- Lines the bore in which a throttle plug turns, so that plug and aluminium body never rub. It is the part that wears, and it must come out with the plug when that is drawn downwards.
- Datum: the flat end of the bonnet that closes the bore from below.
- Bore in the body: 32 mm, ending 32 mm above the datum. The exhaust passage crosses it at 17 mm, 22 mm wide.
- Plug: 27.9 mm across, from 2.5 to 31.5 mm above the datum, with an 18 mm cross bore; its 10 mm stem goes down through the bonnet.
- A 3 mm stop pin stands 4.5 mm out of the bonnet, on radius 12 mm at -45° to the passage. It must reach the plug's underside.
- Motion: a quarter turn at 90°/s, with 0.6 N m available.
- Exhaust from TEOS and fluorine, with sticky deposits; body at 65 °C.
- 150 a year, plus spares.

Deposits glue a metal plug to a metal bore, and grease is no answer in this exhaust. PTFE resists the fluorine, runs dry and lets go of the deposit, which the edges of the plug's bore wipe off. It is turned from rod, outside and bore in one chucking, so the 2 mm wall is even.

The sleeve is a cup rather than a plain tube. When the plug is drawn down, it meets the 2 mm floor after 0.5 mm and takes the sleeve along. The floor also has a 3.1 mm hole for the stop pin, which keeps the sleeve from turning and still reaches the plug. The stem passes through an 11 mm hole.

Outside it measures 31.94 mm, so it slides in cold; at 65 °C it grows by more than that play and sits firmly. The bore is 28 mm, 0.05 mm clear of the plug all round. An 18 mm cross hole at 17 mm height matches the plug's own. The top ends at 31.5 mm, 0.5 mm short of the bore's end.

CAD program (FreeCAD, mm):

```python
"""Throttle sleeve. The plug runs in this PTFE cup, not in the body. The stop pin keys it, and it comes out with the plug."""

import math
import FreeCAD as App
import Part
from FreeCAD import Vector

GALLERY_Z = 50
THROTTLE_D = 32
PLUG_HALF = 14.5
PLUG_STEM_D = 10
PLUG_STOP_R = 12
PLUG_D = 28
PLUG_PASSAGE = 18
SLEEVE_FLOOR_T = 2


def polar(r, angle):
    return Vector(r * math.cos(math.radians(angle)), r * math.sin(math.radians(angle)), 0)


def turned(profile):
    """Revolves a profile of (radius, height) about z."""
    points = [Vector(x, 0, z) for x, z in profile]
    face = Part.Face(Part.makePolygon(points + points[:1]))
    return face.revolve(Vector(0, 0, 0), Vector(0, 0, 1), 360)


SLEEVE_Z = GALLERY_Z - PLUG_HALF - 0.5 - SLEEVE_FLOOR_T

r, top = THROTTLE_D / 2 - 0.03, GALLERY_Z + PLUG_HALF - SLEEVE_Z
sleeve = turned([(0, 0), (r, 0), (r, top - 1), (r - 0.5, top), (PLUG_D / 2, top), (PLUG_D / 2, SLEEVE_FLOOR_T), (0, SLEEVE_FLOOR_T)])

stem_bore = Part.makeCylinder((PLUG_STEM_D + 1) / 2, SLEEVE_FLOOR_T)
pin_bore = Part.makeCylinder(3.1 / 2, SLEEVE_FLOOR_T, polar(PLUG_STOP_R, -45))
passage = Part.makeCylinder(PLUG_PASSAGE / 2, THROTTLE_D, Vector(-THROTTLE_D / 2, 0, GALLERY_Z - SLEEVE_Z), Vector(1, 0, 0))

result = sleeve.cut(stem_bore).cut(pin_bore).cut(passage)
Part.show(result)
```
